At the front of a mower's deck stands a block that carries the hinge of the lid over the height knob and shows a badge of 76 x 22 mm. With the hinge axis and the mower's centreline as datum, y forward and z up, the deck passes 20.3 mm under the axis and falls 13° forward, and two 3.9 mm screws come up through it at (±28, 25), with bosses ending at z −25 and tips at −12.5. The lid's lugs turn outside x ±46.7 on 3 mm pins, the lid must stop at 85°, and the top should meet the lid's surface, 12 mm above the axis there; only the lid's own weight and a hand load it, in full sun and rain, and 20,000 are needed a year.

This is a visible part in full sun with small loads, so I mould it in ASA as a hollow shell with 2.5 mm walls, open at the foot. It stands 0.2 mm off the deck and rests on the two bosses.

Inside, two pillars, about 9 mm thick at the top and 8 mm at the foot, come down to those bosses and take the screws 12.5 mm deep, about 9 mm of it full thread. No screw shows from above.

At the hinge the block is about 91 mm wide, so the lugs pass outside it. A 2.5 mm wall is thin for a pin, so the cheeks are thickened inward to about 6 mm. The holes are 2.91 mm and grip the 3 mm pins, which go in from the hollow side. Below each hole a small stop stands out from the cheek. The lug passes over it, and the end of the lid's skin, 19 mm ahead of the axis when shut, lands on its front face. The skin's inner edge lies about 1.3 mm above the axis when shut, so at 85° it stands 19 cos 85° + 1.3 sin 85° = 3 mm ahead of the axis, and there I put the face. That makes the stop 5 mm from back to front where the skin lands. At 3 mm its face would lie about 2 mm too far back, and the lid would run on to about 90° and miss the 85° asked for. Ahead of the hinge the block widens to about 116 mm at its foot and slopes down to the nose. The badge lies in a recess 0.4 mm deep.

The model, in build123d:

```python
"""Nose block. y and z count from the mower's origin; the hinge axis lies at y 360, z 221."""

import functools
import math
from itertools import accumulate
from build123d import *

def both(*spots):
    """The spots on the right, then their mirror images on the left."""
    return [*spots, *((-x, *rest) for x, *rest in reversed(spots) if x)]


DRAFT = 1.0
SPINE_TOP = [(-135, 232.5), (15, 249), (135, 246), (175, 239), (320, 210), (440, 182)]
CROWN = [(-135, 269), (-60, 282), (20, 286.5), (98, 283), (160, 275), (260, 259), (345, 238), (435, 208)]  # (y, z) along the middle
CROWN_DROP, LID_WALL = 9, 2.5  # the drop is taken 90 from the middle
NOSE = [[(46, 306, 178), (46.5, 381, 178), (61, 381, 178), (49, 423, 178), (0, 427, 178)], [(45, 355, 250), (45, 382.5, 250), (50, 382.5, 250), (37, 390, 250), (0, 391, 250)]]
NOSE_SCREWS = both((28, 385))
FRONT_HINGE = (46, 360, 221)


def lean(height, degrees=DRAFT):
    """How far a drafted wall moves over that height."""
    return height * math.tan(math.radians(degrees))


def pair(solid):
    return [solid, solid.mirror(Plane.YZ)]


def polygon(points, plane=Plane.XY, radius=0):
    face = Face(Wire.make_polygon([plane.from_local_coords((*p, 0)) for p in points]))
    return face.fillet_2d(radius, face.vertices()) if radius else face


def turned(profile, at=(0, 0, 0)):
    """An outline of (radius, z) revolved about the upright through at."""
    return Solid.revolve(polygon(profile, Plane.XZ), 360, Axis.Z).translate((*at, 0)[:3])


def peg(at, d, z0, z1, draft=DRAFT):
    """A round stub or core pin, d across at z0, that narrows toward z1."""
    return turned([(0, z0), (d / 2, z0), (d / 2 - lean(abs(z1 - z0), draft), z1), (0, z1)], at[:2])


def pad(at, w, l, z0, z1, r=1.0, draft=DRAFT):
    """A block with round corners, w by l at z0, that narrows toward z1."""
    less = lean(abs(z1 - z0), draft)
    faces = [polygon(both((w / 2 - k, -l / 2 + k), (w / 2 - k, l / 2 - k)), Plane(origin=(*at[:2], z)), r and max(r - k, 0.3)) for z, k in ((z0, 0), (z1, less))]
    return Solid.make_loft([f.outer_wire() for f in faces], True)


def across(outline, x0, x1):
    """An outline of (y, z) extruded from x0 to x1."""
    return Solid.extrude(polygon(outline, Plane.YZ.offset(x0)), (x1 - x0, 0, 0))


def rod(start, way, d, length):
    return Solid.make_cylinder(d / 2, length, Plane(origin=start, z_dir=way))


def sunk(net, depth, closed=True):
    """A net of points, each moved in by depth, square to the facets round it."""
    def moved(i, j):
        row, n = net[i], len(net[i])
        alongs = [row[k % n] - row[(k - 1) % n] for k in (j, j + 1) if closed or 0 < k < n]
        ups = [net[k][j] - net[k - 1][j] for k in (i, i + 1) if 0 < k < len(net)]
        normals = [a.cross(u).normalized() for a in alongs for u in ups]
        mean = sum(normals, Vector()).normalized()
        return row[j] - mean * (depth * len(normals) / sum(mean.dot(m) for m in normals))
    return [[moved(i, j) for j in range(len(row))] for i, row in enumerate(net)] if depth else net


def toward(p, q, step):
    """A step from p toward q that stays short of halfway."""
    return p + (q - p).normalized() * min(step, 0.45 * (q - p).length)


def blended(net, blends, inset, wire):
    """A solid through the rings of a net, straight from each to the next. blends: {ring: width} rounds those creases."""
    bands, last = [], wire(net[0])
    for k, ring in enumerate(net[1:], 1):
        if k in blends:
            width = max(blends[k] - 0.5 * inset, 0.8)
            low, high = ([toward(p, q, width) for p, q in zip(ring, other)] for other in (net[k - 1], net[k + 1]))
            turn = [wire(low), wire([(a + b) / 4 + p / 2 for a, b, p in zip(low, high, ring)]), wire(high)]
            bands += [[last, turn[0]], turn]
        else:
            bands.append([last, wire(ring)])
        last = bands[-1][-1]
    return Solid(Shell([Face(bands[0][0]), *(f for band in bands for f in Shell.make_loft(band, len(band) == 2).faces()), Face(last)]))


def faceted(rings, corners, inset=0, ease=0, blends={}):
    """A body through sloping rings, each given by its right half from the rear to the front; the first and last are level.
    Rings are splines between their corners, which ease rounds. inset moves all side faces in."""
    given = [[Vector(p) for p in both(*ring)] for ring in rings]
    net, count = sunk(given, inset), len(given[0])
    for k, other in ((0, 1), (-1, -2)):
        net[k] = [p + (q - p) * ((given[k][0].Z - p.Z) / (q.Z - p.Z)) for p, q in zip(net[k], net[other])]
    marks = [k for k, (_, j) in enumerate(both(*((p[0], j) for j, p in enumerate(rings[0])))) if j in corners]
    spans = [[k % count for k in range(a, b + 1)] for a, b in zip(marks, [*marks[1:], marks[0] + count])]
    steps = [[0, *accumulate((given[1][b] - given[1][a]).length for a, b in zip(span, span[1:]))] for span in spans]
    cut = ease and max(ease - 0.6 * inset, 0.8)

    def wire(ring):
        runs = [[ring[k] for k in span] for span in spans]
        runs = [[toward(r[0], r[1], cut), *r[1:-1], toward(r[-1], r[-2], cut)] for r in runs]
        sides = [Edge.make_spline(r, parameters=s) if len(r) > 2 else Edge.make_line(*r) for r, s in zip(runs, steps)]
        turns = [[Edge.make_bezier(a @ 1, ring[span[-1]], b @ 0)] if cut else [] for a, b, span in zip(sides, [*sides[1:], sides[0]], spans)]
        return Wire([e for side, turn in zip(sides, turns) for e in (side, *turn)])
    return blended(net, blends, inset, wire)


def height(line, y):
    """The z of a line of (y, z) at y."""
    (a, p), (b, q) = next(span for span in zip(line, line[1:]) if y <= span[1][0])
    return p + (q - p) * (y - a) / (b - a)


def moved_down(line, depth):
    return [(p.X, p.Z) for p in sunk([[Vector(u, k, z) for u, z in line] for k in (0, 1)], depth, closed=False)[0]]


def under(line, depth=0, reach=320):
    """All that lies more than depth below a line of (y, z)."""
    line = moved_down(line, depth)
    return across([*line, (line[-1][0], -40), (line[0][0], -40)], -reach, reach)


def pilot(at, d, z0, z1):
    """A cored hole for a thread-forming screw of diameter d, from its mouth at z0, with a lead-in."""
    r, way = 0.4 * d, math.copysign(1, z1 - z0)
    return turned([(0, z0 - way), (r + 0.4, z0 - way), (r + 0.4, z0), (r, z0 + 0.5 * way), (r - lean(abs(z1 - z0), 0.5), z1), (0, z1)], at[:2])


def seat_z(at):
    """The top of the flat pad that the chassis offers to a screwed part there."""
    return round(height(SPINE_TOP, at[1]) + 1.2, 1)


@functools.cache
def crown(depth):
    """All that lies more than depth under the crowned surface that lids, handle and nose block share."""
    wires = []
    for y, z in CROWN:
        corners = [(-90, y, z - depth - CROWN_DROP), (-90, y, 150), (90, y, 150), (90, y, z - depth - CROWN_DROP)]
        wires.append(Wire([Edge.make_three_point_arc(corners[-1], (0, y, z - depth), corners[0]), *(Edge.make_line(a, b) for a, b in zip(corners, corners[1:]))]))
    return Solid.make_loft(wires)


def crown_z(at):
    return height(CROWN, at[1]) - CROWN_DROP * (at[0] / 90) ** 2


def hinge_boss(hinge, depth):
    """The thickening behind a cheek that takes a hinge pin."""
    x, y, z = hinge
    return pad((x + depth / 2, y), abs(depth), 7, z + 25, z - 3.5, 0)


def nose_body(inset):
    rebate = pad((0, 335), 120, 32 + 2 * inset, 250, 225, 0, 2) - crown(inset + 2)
    return (faceted(NOSE, {0, 1, 2, 3}, inset, ease=2) & crown(inset)) - rebate


with BuildPart() as nose:
    add(nose_body(0))
    add(nose_body(LID_WALL).cut(*(peg(at, 9.6, 240, seat_z(at)) for at in NOSE_SCREWS), *pair(hinge_boss((FRONT_HINGE[0] - 1, *FRONT_HINGE[1:]), -6))), mode=Mode.SUBTRACT)
    add(pad((0, 369), 77, 23, 245, 220, 4) - crown(0.4), mode=Mode.SUBTRACT)  # the badge's recess
    add(pair(pad((FRONT_HINGE[0] + 1.5, FRONT_HINGE[1] + 0.5), 5, 5.4, 190, 209, 0.8)))  # stops of the open lid; the end of its skin lands on their front faces at 85 degrees
    add(under(SPINE_TOP, -0.2), mode=Mode.SUBTRACT)
    add([pilot(at, 3.9, seat_z(at), crown_z(at) - 4) for at in NOSE_SCREWS], mode=Mode.SUBTRACT)
    add(pair(rod((FRONT_HINGE[0] + 1, *FRONT_HINGE[1:]), (-1, 0, 0), 2.91, 10)), mode=Mode.SUBTRACT)

result = nose.part
```
